On this delivery robot the screen's mast stands at the very nose, above an open scanner slot. The part asked for links the two frame walls there and passes the mast's load into them. Sizes are from the robot's middle, y toward the tail, heights from the part's top face.

- Two steel walls, x 138 to 140, and a steel cross tube at y -385 to -355 lie under it and are welded on. A steel bulkhead meets it at y -302 to -300. The walls step up at y -294.
- A 6 mm tapped pad is welded on top, centred at y -417. Six M6 screws at x ±90, y -443, -417 and -391 come 4 mm out of its underside.
- Leads rise through an area of 120 x 44, centred at y -417.
- The shell's nose has its inner face at y -458.5. Three M4 screws hold it, at x 0 and ±160, 11 down.
- Loads on the mast: 200 N toward the tail, 871 up; 400 N sideways, 588 up.
- Yearly need: 300.

The moments are 200 x 0.871 = 174 N m toward the tail and 400 x 0.588 = 235 N m sideways. Pad and cross tube share them, so 3 mm S235 is chosen for the plate: laser cut, with one fold, and weldable to all its neighbours.

The front edge folds down 32 mm. This flange stiffens the free edge and lies against the shell, whose three screws go into clinch nuts in it. The nuts' 5.4 mm holes end only 2.3 mm from the bend, where 3 mm sheet needs about 6, so if they were laser cut to size the fold would pull them oval and the nuts would hold badly. They are therefore laser cut as 3 mm pilots, and drilled to 5.4 after folding, before the nuts are pressed in. The drill takes off 1.2 mm all round, and with it what the fold has pulled. That makes 900 holes to drill a year. The program shows them at their finished size, so the laser's flat pattern must have the 3 mm instead. The outer screws, at ±160, make the plate 344 wide at the nose. Toward the back it narrows to 292, which leaves 6 mm beside each wall for the weld. It ends at y -295, 1 mm short of the walls' step.

The 120 x 44 cable way has R10 corners. Six 8.5 mm holes give the M6 tips room, so the screws pull on the pad's threads alone. A window of 200 x 30 lies behind the cross tube.

CAD program (FreeCAD, mm):

```python
"""Mast bridge. Z = 0 is its top."""

import math

import FreeCAD as App
import Part
from FreeCAD import Vector

GAP = 0.5  # round the mast, and round what is let into an opening
CLINCH_HOLE = {4: 5.4, 5: 6.4}
LENGTH = 920
SKIN = 1.5
DECK_Z = 322
IN_Y = LENGTH / 2 - SKIN
TRIM_Z = 305
TRIM_PITCH = 160
MAT_T, DECK_T = 2, 4
FRAME_Z = DECK_Z - MAT_T - DECK_T
WALL_T = 2
BRIDGE_T = 3
WALL_X, BULKHEAD_Y, LAND = 138, 300, 6  # inner faces; LAND is left beside a weld
MAST_BEAM_Y = -370
BRIDGE_HALF, BRIDGE_LIP, BRIDGE_TIP_HOLE, BRIDGE_WINDOW = 172, 32, 8.5, (-332, 200, 30)
MAST_D = 82
MAST_FRONT = GAP - IN_Y  # just inside the shell's nose
MAST_Y = MAST_FRONT + MAST_D / 2
FOOT_SCREWS = [(x, y) for x in (-90, 90) for y in (-26, 0, 26)]
MAST_WAY = (120, 44)
WAY_R = 10


def opening(y, length, width, radius):
    """Block with rounded corners, as deep as the plate, centred on x = 0."""
    block = Part.makeBox(length, width, BRIDGE_T, Vector(-length / 2, y - width / 2, -BRIDGE_T))
    corners = [e for e in block.Edges if e.BoundBox.ZLength > BRIDGE_T / 2]
    return block.makeFillet(radius, corners)


def flange(plate, at, out, up, width, height, t):
    """Folds a flange on the plate. at: the middle of the corner that the two outer faces would make."""
    side = out.cross(up)

    def spot(a, b):
        return at + out * a + up * b - side * (width / 2)

    room = Part.makePolygon([spot(-3 * t, 0), spot(0, 0), spot(0, t), spot(-3 * t, t), spot(-3 * t, 0)])
    plate = plate.cut(Part.Face(room).extrude(side * width))

    # The inside radius is t
    c = math.sqrt(0.5)
    section = Part.Wire([
        Part.LineSegment(spot(-3 * t, 0), spot(-2 * t, 0)).toShape(),
        Part.Arc(spot(-2 * t, 0), spot(-2 * t + 2 * t * c, 2 * t - 2 * t * c), spot(0, 2 * t)).toShape(),
        Part.LineSegment(spot(0, 2 * t), spot(0, height)).toShape(),
        Part.LineSegment(spot(0, height), spot(-t, height)).toShape(),
        Part.LineSegment(spot(-t, height), spot(-t, 2 * t)).toShape(),
        Part.Arc(spot(-t, 2 * t), spot(-2 * t + t * c, 2 * t - t * c), spot(-2 * t, t)).toShape(),
        Part.LineSegment(spot(-2 * t, t), spot(-3 * t, t)).toShape(),
        Part.LineSegment(spot(-3 * t, t), spot(-3 * t, 0)).toShape(),
    ])
    return plate.fuse(Part.Face(section).extrude(side * width)).removeSplitter()


def bore(part, points, way, d, depth):
    """Holes into the part, from the points and along way."""
    return part.cut([Part.makeCylinder(d / 2, depth, p, way) for p in points])


FRONT_TRIM = [(k * TRIM_PITCH, TRIM_Z) for k in (-1, 0, 1)]

half = [(BRIDGE_HALF, -IN_Y), (BRIDGE_HALF, MAST_BEAM_Y), (WALL_X + WALL_T + LAND, LAND - BULKHEAD_Y - 1)]
outline = [Vector(x, y, 0) for x, y in half + [(-x, y) for x, y in half[::-1]]]
bridge = Part.Face(Part.makePolygon(outline + outline[:1])).extrude(Vector(0, 0, -BRIDGE_T))
bridge = bridge.cut([opening(MAST_Y, *MAST_WAY, WAY_R), opening(*BRIDGE_WINDOW, 12)])
bridge = flange(bridge, Vector(0, -IN_Y, 0), Vector(0, -1, 0), Vector(0, 0, -1), 2 * BRIDGE_HALF, BRIDGE_LIP, BRIDGE_T)
bridge = bore(bridge, [Vector(x, -IN_Y, z - FRAME_Z) for x, z in FRONT_TRIM], Vector(0, 1, 0), CLINCH_HOLE[4], BRIDGE_T)  # laser cut as 3 mm pilots, drilled after folding
bridge = bore(bridge, [Vector(x, MAST_Y + y, 0) for x, y in FOOT_SCREWS], Vector(0, 0, -1), BRIDGE_TIP_HOLE, BRIDGE_T)  # room for the mast screws' tips

result = bridge
Part.show(result)
```
